A cabinet door hangs on two hinges, and each hinge needs two of these barrels on the door, one above and one below a fixed leaf. A loose 6 mm pin runs through all three. The leaf is a curled tube 37 mm high, 11.2 mm outside and 6.2 mm inside, and goes 285 degrees round; the upper barrel rests on its top.

Measured from the pin's axis, the door's edge flange has its inner face 6 mm to one side, and that is where the barrel is joined. The door's skin lies 7 mm in front and may be touched. The door weighs up to 15 kg, its middle is 250 mm from the pin, and the hinges are 894 mm apart. It gets coated together with the door. We need 1200 a year.

The barrel has to hold the pin in line and give the door a good weld. I turn it from 14 mm S235, which welds well to sheet steel, and drill it 6.2 mm for the 6 mm pin.

A 14 mm barrel just touches the skin, 7 mm from the axis. One side is milled flat 6 mm from the axis, so it sits on the flange with a face 7.2 mm wide and the pin comes out in the right place without a jig for that distance. The wall left there is 2.9 mm.

The length is 12 mm. The door's sideways pull is 147 N × 250 / 894 = 41 N, or 0.6 MPa on 12 × 6 mm. If one hinge takes the whole weight, 147 N on the leaf's 54 mm² rim is under 3 MPa. The top outer edge has a 0.5 mm chamfer.

CAD program (FreeCAD, mm):

```python
"""Hinge knuckle."""

import FreeCAD as App
import Part
from FreeCAD import Vector

SHEET = 2
EDGE_BREAK = 0.5
DOOR_EDGE = 8
PIN_BORE = 6.2
KNUCKLE_D = 14
KNUCKLE_H = 12


def make_bush(outer, bore, height):
    bush = Part.makeCylinder(outer / 2, height)
    top_edge = [e for e in bush.Edges if e.CenterOfMass.z > height - EDGE_BREAK]
    bush = bush.makeChamfer(EDGE_BREAK, top_edge)
    return bush.cut(Part.makeCylinder(bore / 2, height))


KNUCKLE_FLAT = DOOR_EDGE - SHEET

knuckle = make_bush(KNUCKLE_D, PIN_BORE, KNUCKLE_H)
knuckle = knuckle.cut(Part.makeBox(
    KNUCKLE_D - KNUCKLE_FLAT, KNUCKLE_D, KNUCKLE_H,
    Vector(KNUCKLE_FLAT, -KNUCKLE_D / 2, 0)))  # it is welded to the door's flange on this flat

result = knuckle
Part.show(result)
```
